A water-jet pump on the left side of a rescue buoy needs its drive shaft, 2,000 a year. It runs in sea water at 9,100 rpm with up to 1.1 N m and about 120 N of thrust toward the motor. Distances are from its motor end.
- 0: end of the motor's 8 mm shaft, on which this shaft's end bears with the thrust.
- 0 to 12: coupling, 8 mm bore, 3 mm cross pin at 6. The shaft must tilt a degree in it.
- 15 to 19: lip seal for a 9.525 mm shaft. Its free lip is 8.9 mm and is easily cut. The shaft is put in from the motor's side, tail first.
- 97 to 123: impeller hub, 8 mm bore, driven by a cross pin at 100.5 in a slot 2.7 x 14.4 mm. The right-hand pumps' impeller has a slot 3.2 x 12.4 and must not fit.
- From 123: M8 lock nut, 9.2 high.
- 136 to 148: water-lubricated bush, 6 mm bore.

Everything behind the seal has to pass its lip, so the diameters step down toward the tail. From 9.525 mm bar in 316 stainless, turned, the shaft falls to a 7.98 mm impeller seat, an M8 thread and a 5.85 mm journal. All of them clear the 8.9 mm lip. A cone 1.5 mm long leads it onto the full bar. It starts at 8.6 mm, 0.3 under the free lip, and its edge is deburred: a cone that started at 8.925 mm would be no narrower than the free lip, so a square edge would meet the lip and could cut it. The step behind that cone is also the shoulder that takes the impeller's thrust. About 6 mm² of it bears on the hub beside the pin's slot: 120 N gives some 19 MPa, which a hub of glass-filled nylon stands. The nut's clamp bears on the same 6 mm², so the nut must only be run up until it touches the hub: each 1 N m beyond its own drag would add about 600 N, or 100 MPa.

The drive pin's hole is 2.5 mm, for a pin 14 mm long. That pin is too long for the other hand's 12.4 mm slot, so a wrong impeller can't seat.

The motor end is a barrel: a 2 mm land of 7.95 mm at the cross pin, relieved to 7.5 on both sides. With a 3.2 mm hole for a 3 mm pin it can rock. This is the weakest section: about 65 mm³ in torsion, so 1.1 N m gives 17 MPa nominal.

The whole shaft is 147 mm long.

The model, in FreeCAD:

```python
"""Left shaft. z runs from the tail at 52 to the motor end at 199, from which the brief measures."""

import FreeCAD as App
import Part
from FreeCAD import Vector

JOURNAL = 6
JOURNAL_PLAY = 0.15
IMPELLER_TO = 102
LEFT_PIN = (2.5, 14)
PIN_Z = 98.5
SHAFT_BAR, SHAFT_SEAT, SHAFT_PLAY, SEAL_LEAD_IN = 9.525, 8, 0.02, (0.4625, 1.5)  # the cone starts at 8.6, under the seal's free lip of 8.9; deburr its edge
SHAFT_FROM, THREAD_FROM, THREAD_TO, SHAFT_TO = 52, 65, 79, 199
COUPLING_LENGTH = 24
CROSS_PIN, CROSS_PIN_PLAY, BARREL_LAND, BARREL_PLAY, BARREL_RELIEF = (3, 16), 0.2, 2, 0.05, 0.25
CROSS_PIN_Z = SHAFT_TO - COUPLING_LENGTH / 4


def half_section(*points):
    """A closed outline of (radius, z), to revolve about z."""
    outline = [Vector(0, r, z) for r, z in points]
    return Part.Face(Part.makePolygon(outline + outline[:1]))


def shaft_profile():
    """(radius, z) from the journal to the barrel. Journal, thread and seat pass clear of the seal's lip, and a cone on the shoulder leads it onto the bar."""
    journal, seat, end, bar = (JOURNAL - JOURNAL_PLAY) / 2, SHAFT_SEAT / 2, (SHAFT_SEAT - SHAFT_PLAY) / 2, SHAFT_BAR / 2
    neck, land, waist = SHAFT_TO - COUPLING_LENGTH / 2 - 0.5, (SHAFT_SEAT - BARREL_PLAY) / 2, SHAFT_SEAT / 2 - BARREL_RELIEF
    return [(journal - 0.5, SHAFT_FROM), (journal, SHAFT_FROM + 0.5), (journal, THREAD_FROM), (seat - 0.8, THREAD_FROM), (seat, THREAD_FROM + 0.8), (seat, THREAD_TO),
            (end, THREAD_TO + 0.5), (end, IMPELLER_TO), (bar - SEAL_LEAD_IN[0], IMPELLER_TO), (bar, IMPELLER_TO + SEAL_LEAD_IN[1]), (bar, neck - 2), (waist, neck),
            (land, CROSS_PIN_Z - BARREL_LAND / 2), (land, CROSS_PIN_Z + BARREL_LAND / 2), (waist, SHAFT_TO - 1), (waist - 1, SHAFT_TO)]


pin = LEFT_PIN

shaft = half_section((0, SHAFT_FROM), *shaft_profile(), (0, SHAFT_TO)).revolve(Vector(0, 0, 0), Vector(0, 0, 1), 360)
for z, diameter in ((PIN_Z, pin[0]), (CROSS_PIN_Z, CROSS_PIN[0] + CROSS_PIN_PLAY)):
    shaft = shaft.cut(Part.makeCylinder(diameter / 2, 2 * SHAFT_BAR, Vector(0, -SHAFT_BAR, z), Vector(0, 1, 0)))

result = shaft
Part.show(result)
```
